One arm of a toy drone that folds into an egg. Sizes are for the arm shut: heights from the floor, distances from the egg's axis, in mm.
- It fills a slot in a 60 × 96 ellipse centred at 55.5: 8.7 wide at the top, which is at 91.8, 12.2 at the waist, 11 at 30, round foot at 17.
- It turns 83° upward on a 2 mm pin at 17, height 84.3. Open, its tail lands on a ledge 13.3 to 14.3 out, height 85.
- Round the pin: a spring 4.8 in diameter, 5.9 wide, 12 to 27 N mm.
- Motor 8.5 × 20, front at 7.6, height 46.3; its leads run hidden to the pin under a cover with a 1.4 square hole at 56.
- A latch loop 5 wide, open from 9 to 11.1, underside at 19, must hold it shut.
- Thrust 0.27 N; 8 N upward at the tip.
- 400,000 yearly.

The arm is a strip of the egg's skin, so I take the slot's outline less 0.2 mm at the sides and foot, and mould it in ABS. It draws along the motor's axis, which frees the pod, the skin and the channel beneath together. Two slides form the pin hole and the hook's catch.

The skin is 1.2 mm with 1.1 mm side walls. Toward the hinge the walls thicken until only a 3 mm groove is left for the leads, because bending from the tip is greatest there. Two lugs hold the pin in a 2.15 mm hole, with the spring between them. I expect the tip to bear 8 N only narrowly; that needs a test.

The drafted pod bore can't grip a straight can, so four crush ribs do, at 8.4 mm. A barb on a springy tongue snaps over the can's rim; a core through a small window in the skin forms it. The leads pass right under this window, which is 2.3 × 2.9 mm at the surface, and would show through it, so a black polyester label 5 mm across is stuck over it once the motor is in. Centred at height 51.2, it reaches 0.6 mm past the window's corners. That is one more piece to buy and place on each arm. At the foot, a 3.4 mm tab carries a barb 1.0 mm high for the latch.

The model, in build123d:

```python
"""Arm."""

import functools
import math
from build123d import *

EGG_R, EGG_HALF_H = 30, 48
WAIST_Z, SEAM_Z, BOTTOM_Z = 55.5, 84.3, 13.4
WALL = 1.2
RIB = 0.9
DRAFT = 0.6
BOSS_DRAFT = 1
GRIP = 0.1  # press fits in plastic bear on ribs or flats, which crush by this much
SLOT_ROWS = [(4.3, 98), (4.65, 65.5), (6.1, 56.5), (5.5, 30), (5.95, 23.4)]
SLOT_BLEND = 10
HINGE_X, OPEN_ANGLE = 17, 83
LUG_HOLE = 2.15
BACK_WALL_X, STOP_RISE = 14.3, 0.7  # the arm's tail lands on the slot's back wall
ARM_GAP, ARM_ROOT_Z, ARM_SIDE, ARM_EDGE_R = 0.2, 90.9, 1.1, 0.6
ARM_UNDER_R, ARM_UNDER_HALF_H = 26.5, 43.5
LUG_R, LUG_WEB_Z, LUG_WEB_R = 2.3, 79.3, 9
GROOVE_ROWS = [(5.2, 47), (3.3, 53), (2.9, 59), (1.5, 67)]  # (half width, height): toward the hinge the side walls thicken to a groove for the leads
SPRING_ROOM_HALF_W, SPRING_ROOM_Z = 3.05, (81.4, 86.9)
POD_Z, POD_MOUTH_X = 46.3, 7.6
POD_D, POD_FREE = 10.5, 17
POD_RIBS, POD_RIB_W, POD_LEAD_IN = 4, 0.5, 2  # straight crush ribs grip the motor in the drafted bore
TONGUE_W, TONGUE_LENGTH, TONGUE_SLIT, TONGUE_FACE_R = 2.1, 8, 0.9, 4.28  # springy part of the pod's mouth; one slit runs to the floor and takes the leads
POD_BARB_W, POD_BARB_T, POD_BARB_CATCH, POD_BARB_GAP = 1.5, 0.7, 0.5, 0.15  # on the tongue, behind the motor's rim
LEAD_ROOM_W, LEAD_ROOM_BELOW = 5.4, 1.2  # pocket behind the motor's end cap
WINDOW_W, WINDOW_R, WINDOW_FLOOR_X = 2.2, (3.5, 6.3), 26
HOOK_W, HOOK_END_X, HOOK_LOW_Z, HOOK_TOP_Z = 3.4, 9.3, 17.85, 18.85
BARB_LENGTH, BARB_H, ARM_FOOT_X = 1.5, 1.0, 13.4
PEG_D = 1.5
PEG_Z = 56
MOTOR_D, MOTOR_LENGTH = 8.5, 20
HINGE = Pos(HINGE_X, 0, SEAM_Z)
SWING_OPEN = HINGE * Rot(0, -OPEN_ANGLE, 0) * HINGE.inverse()
POD_MOUTH = Plane((POD_MOUTH_X, 0, POD_Z), x_dir=(0, 0, -1), z_dir=(1, 0, 0)).location
POD_BARB_X = POD_MOUTH_X - POD_BARB_GAP
FAR = 40
LEAN = math.tan(math.radians(DRAFT))


@functools.cache
def egg(inset=0.0, seam=90):
    """The egg's body, less inset all round."""
    with BuildPart() as body:
        with BuildSketch(Plane.XZ.rotated((0, 0, seam))):
            with Locations((0, WAIST_Z)):
                Ellipse(EGG_R - inset, EGG_HALF_H - inset)
            with Locations((-FAR, WAIST_Z)):
                Rectangle(2 * FAR, 4 * FAR, mode=Mode.SUBTRACT)
        revolve(axis=Axis.Z)
    return body.part


def block(xs=(-FAR, FAR), ys=(-FAR, FAR), zs=(0, 3 * FAR)):
    """A box between the given limits."""
    (x0, x1), (y0, y1), (z0, z1) = sorted(xs), sorted(ys), sorted(zs)
    return Solid.make_box(x1 - x0, y1 - y0, z1 - z0, Plane((x0, y0, z0)))


def rib(xs, ys, tip_z, root_z):
    """A drafted rib with the given size at its tip."""
    with BuildPart() as body:
        with BuildSketch(Plane.XY.offset(tip_z)):
            with Locations((sum(xs) / 2, sum(ys) / 2)):
                Rectangle(abs(xs[1] - xs[0]), abs(ys[1] - ys[0]))
        grown = 2 * LEAN * abs(root_z - tip_z)
        with BuildSketch(Plane.XY.offset(root_z)):
            with Locations((sum(xs) / 2, sum(ys) / 2)):
                Rectangle(abs(xs[1] - xs[0]) + grown, abs(ys[1] - ys[0]) + grown)
        loft(ruled=True)
    return body.part


def post(at, d, tip_z, root_z, draft=BOSS_DRAFT):
    """A drafted boss or core pin with the diameter d at its tip."""
    height = abs(root_z - tip_z)
    return Solid.make_cone(d / 2, d / 2 + math.tan(math.radians(draft)) * height, height, Plane((*at, tip_z), z_dir=(0, 0, root_z - tip_z)))


def prism(plane, points, start, end):
    """A polygon on a plane, drawn out along its normal from start to end."""
    with BuildPart() as body:
        with BuildSketch(plane.offset(start)):
            with BuildLine():
                Polyline(points, close=True)
            make_face()
        extrude(amount=end - start, dir=plane.z_dir)
    return body.part


def slot_half_width(z):
    (w0, z0), (w1, z1) = next(pair for pair in zip(SLOT_ROWS, SLOT_ROWS[1:]) if z >= pair[1][1] or pair[1] == SLOT_ROWS[-1])
    return w0 + (w1 - w0) * (z - z0) / (z1 - z0)


def slot_outline(inset=0.0, top_z=SLOT_ROWS[0][1]):
    """A slot seen from outside, less inset at its sides and foot."""
    side = [(slot_half_width(top_z) - inset, top_z), *((w - inset, z) for w, z in SLOT_ROWS[1:])]
    with BuildSketch() as outline:
        with BuildLine():
            edge = Polyline([*((-w, z) for w, z in reversed(side)), *side])
            TangentArc(edge @ 1, edge @ 0, tangent=edge % 1)
        make_face()
        fillet(outline.vertices().filter_by_position(Axis.Y, SLOT_ROWS[-2][1] - 1, SLOT_ROWS[1][1] + 1), SLOT_BLEND)
    return outline.sketch


def arm_under_x(z):
    return ARM_UNDER_R * math.sqrt(1 - ((z - WAIST_Z) / ARM_UNDER_HALF_H) ** 2)


@functools.cache
def arm_strip(inset, top_z=ARM_ROOT_Z):
    """The arm's outline drawn out along x with draft."""
    with BuildPart() as strip:
        with BuildSketch(Plane.YZ.offset(HOOK_END_X + 3)):
            add(slot_outline(inset, top_z))
        extrude(amount=EGG_R - HOOK_END_X, dir=(1, 0, 0), taper=DRAFT)
    return strip.part


@functools.cache
def under_arm(grow=0.0):
    """All that lies inside the lower edge of the arm's side walls."""
    with BuildPart() as room:
        with BuildSketch(Plane.XZ):
            with Locations((0, WAIST_Z)):
                Ellipse(ARM_UNDER_R + grow, ARM_UNDER_HALF_H + grow, rotation=180)
        extrude(amount=FAR / 2, both=True)
    return room.part


@functools.cache
def arm_relief():
    """What is cut from under the arm: the curve of its side walls, less the hinge lugs and the tail."""
    tail = [(SWING_OPEN.inverse() * Pos(x, 0, SEAM_Z + STOP_RISE)).position for x in (HINGE_X - 12, HINGE_X)]
    flank = (SWING_OPEN.inverse() * Pos(BACK_WALL_X + 0.2, 0, SEAM_Z + STOP_RISE)).position
    touch = lambda degrees: (HINGE_X + LUG_R * math.cos(math.radians(degrees)), SEAM_Z + LUG_R * math.sin(math.radians(degrees)))
    with BuildPart() as room:
        with BuildSketch(Plane.XZ) as outline:
            with Locations((0, WAIST_Z)):
                Ellipse(ARM_UNDER_R, ARM_UNDER_HALF_H, rotation=180)
            with Locations((0, LUG_WEB_Z)):
                Rectangle(2 * FAR, FAR, align=(Align.CENTER, Align.MIN), mode=Mode.SUBTRACT)
            with BuildLine():
                Polyline(touch(240), (arm_under_x(LUG_WEB_Z), LUG_WEB_Z), (0, LUG_WEB_Z), (0, tail[0].Z), (tail[0].X, tail[0].Z), (flank.X, flank.Z), touch(115))
                ThreePointArc(touch(115), touch(180), touch(240))
            make_face()
            fillet(outline.vertices().sort_by_distance((arm_under_x(LUG_WEB_Z), LUG_WEB_Z))[0], LUG_WEB_R)
        extrude(amount=FAR / 2, both=True)
    return room.part


def drafted_along_x(side):
    """An outline of (half width, height) rows, drawn out along x with the arm's draft; the rows hold at the hinge."""
    with BuildPart() as body:
        for x in (HOOK_END_X + 3, EGG_R + 1):
            less = LEAN * (x - HINGE_X)
            rows = [(w - less, z + less * ((k == 0) - (k == len(side) - 1))) for k, (w, z) in enumerate(side)]
            with BuildSketch(Plane.YZ.offset(x)):
                Polygon(*rows, *((-w, z) for w, z in reversed(rows)), align=None)
        loft(ruled=True)
    return body.part


@functools.cache
def arm_channel():
    """The hollow under the arm's skin: full width beyond the pod, a groove toward the hinge, and the spring's room."""
    wide, groove, (low_z, top_z) = SLOT_ROWS[2][0], GROOVE_ROWS[-1][0], SPRING_ROOM_Z
    with BuildPart() as room:
        add(drafted_along_x([(wide, BOTTOM_Z), (wide, GROOVE_ROWS[0][1] - 2), *GROOVE_ROWS, (groove, SLOT_ROWS[0][1])]))
        add(arm_strip(ARM_GAP + ARM_SIDE, SLOT_ROWS[0][1]), mode=Mode.INTERSECT)
        add(drafted_along_x([(SPRING_ROOM_HALF_W, low_z), (SPRING_ROOM_HALF_W, top_z)]))
        add(egg(WALL, 180), mode=Mode.INTERSECT)
    return room.part


def arm_window():
    """The window over the pod's wall: the way of the motor leads, and of the core that forms the pod's barb. A label covers it outside."""
    inner, outer = WINDOW_R
    run = WINDOW_FLOOR_X - POD_BARB_X
    face = TONGUE_FACE_R + LEAN * run
    with BuildPart() as window:
        with BuildSketch(Plane.YZ.offset(WINDOW_FLOOR_X)):
            with Locations((0, POD_Z + (inner + outer) / 2)):
                Rectangle(WINDOW_W, outer - inner)
        extrude(amount=EGG_R + 1 - WINDOW_FLOOR_X, taper=-DRAFT)
        with BuildSketch(Plane.YZ.offset(WINDOW_FLOOR_X)):
            with Locations((0, POD_Z + (inner + face) / 2)):
                Rectangle(WINDOW_W, face - inner)
        extrude(amount=-run, taper=DRAFT)
    return window.part


def pod_core():
    """The pod's drafted bore, less its crush ribs; the slits beside its tongue; and the leads' pocket in its floor."""
    depth = EGG_R - POD_MOUTH_X
    with BuildPart() as pocket:
        with BuildSketch(Plane.XY.offset(MOTOR_LENGTH)):
            Circle(MOTOR_D / 2 - 0.15)
            with Locations((LEAD_ROOM_BELOW, 0)):
                Rectangle(MOTOR_D, LEAD_ROOM_W, align=(Align.MAX, Align.CENTER), mode=Mode.INTERSECT)
        extrude(amount=depth - MOTOR_LENGTH)
    slit = lambda side, length: rib((-POD_D / 2 - 1, -MOTOR_D / 2 + 1.5), (side * TONGUE_W / 2, side * (TONGUE_W / 2 + TONGUE_SLIT)), length, 0)
    with BuildPart() as core:
        with Locations(POD_MOUTH):
            add(post((0, 0), MOTOR_D - GRIP / 2, MOTOR_LENGTH, 0, DRAFT))
        with BuildSketch(Plane(POD_MOUTH).offset(POD_LEAD_IN)):
            with PolarLocations((MOTOR_D - GRIP) / 2 + 0.5, POD_RIBS, 180 / POD_RIBS):
                Rectangle(1, POD_RIB_W)
        extrude(amount=MOTOR_LENGTH, mode=Mode.SUBTRACT)
        add(POD_MOUTH * slit(-1, TONGUE_LENGTH))
        add(POD_MOUTH * slit(1, depth) & egg(RIB, 180))
        add(POD_MOUTH * pocket.part & egg(RIB, 180))
    return core.part


@functools.cache
def make_arm():
    barb_x, barb_z, root_x, end_x = HOOK_END_X + BARB_LENGTH, HOOK_TOP_Z + BARB_H, arm_under_x(HOOK_TOP_Z + BARB_H), HINGE_X + 4
    with BuildPart() as hook:
        add(prism(Plane.XZ, [(HOOK_END_X, HOOK_LOW_Z), (end_x, HOOK_LOW_Z - 0.35), (end_x, barb_z + 0.25), (root_x, barb_z + 0.1), (arm_under_x(HOOK_TOP_Z), HOOK_TOP_Z),
                             (barb_x, HOOK_TOP_Z), (barb_x, barb_z), (barb_x - 0.3, barb_z), (HOOK_END_X, HOOK_TOP_Z - 0.1)], -HOOK_W, HOOK_W))
        add(prism(Plane.XY, [(HOOK_END_X, -HOOK_W / 2), (end_x, -HOOK_W / 2 - 0.25), (end_x, HOOK_W / 2 + 0.25), (HOOK_END_X, HOOK_W / 2)], 0, FAR), mode=Mode.INTERSECT)
    with BuildPart() as inner:
        # Pod, the cover's peg, and the hook with the pad that it stands on
        with Locations(POD_MOUTH):
            add(post((0, 0), POD_D, 0, POD_FREE, DRAFT))
            add(post((0, 0), POD_D + 2 * LEAN * POD_FREE, POD_FREE, EGG_R - POD_MOUTH_X))
        with BuildSketch(Plane.YZ.offset(arm_under_x(PEG_Z) + 0.1)):
            with Locations((0, PEG_Z)):
                Circle(PEG_D / 2)
        extrude(amount=4)
        add(hook.part)
        add(egg(WALL / 2, 180), mode=Mode.INTERSECT)
    with BuildPart() as arm:
        add(arm_strip(ARM_GAP))
        add(egg(0, 180), mode=Mode.INTERSECT)
        skin = arm.faces().filter_by(GeomType.REVOLUTION)[0]
        fillet(skin.edges().filter_by_position(Axis.Z, 0, ARM_ROOT_Z - 1), ARM_EDGE_R)
        add(arm_relief(), mode=Mode.SUBTRACT)
        add(block((0, ARM_FOOT_X), zs=(0, HOOK_TOP_Z)), mode=Mode.SUBTRACT)
        add(arm_channel(), mode=Mode.SUBTRACT)
        # The seat of the spring's leg between the lugs' webs
        add(under_arm() & drafted_along_x([(SPRING_ROOM_HALF_W, LUG_WEB_Z - 1), (SPRING_ROOM_HALF_W, SEAM_Z)]), mode=Mode.SUBTRACT)
        add(inner.part)
        add(pod_core(), mode=Mode.SUBTRACT)
        tip_z, back_z, end_x = POD_Z + MOTOR_D / 2 - POD_BARB_CATCH, POD_Z + POD_D / 2 - 0.1, POD_BARB_X - POD_BARB_T
        root_x = POD_MOUTH_X + TONGUE_LENGTH
        add(prism(Plane.XZ, [(root_x, tip_z), (root_x, back_z), (POD_MOUTH_X, back_z), (end_x, back_z - 0.2), (end_x, tip_z + POD_BARB_CATCH), (POD_BARB_X - 0.2, tip_z)], -POD_BARB_W / 2, POD_BARB_W / 2))
        add(arm_window(), mode=Mode.SUBTRACT)
        with BuildSketch(Plane.XZ):
            with Locations((HINGE_X, SEAM_Z)):
                Circle(LUG_HOLE / 2)
        extrude(amount=FAR, both=True, mode=Mode.SUBTRACT)
    return arm.part


result = make_arm()
```
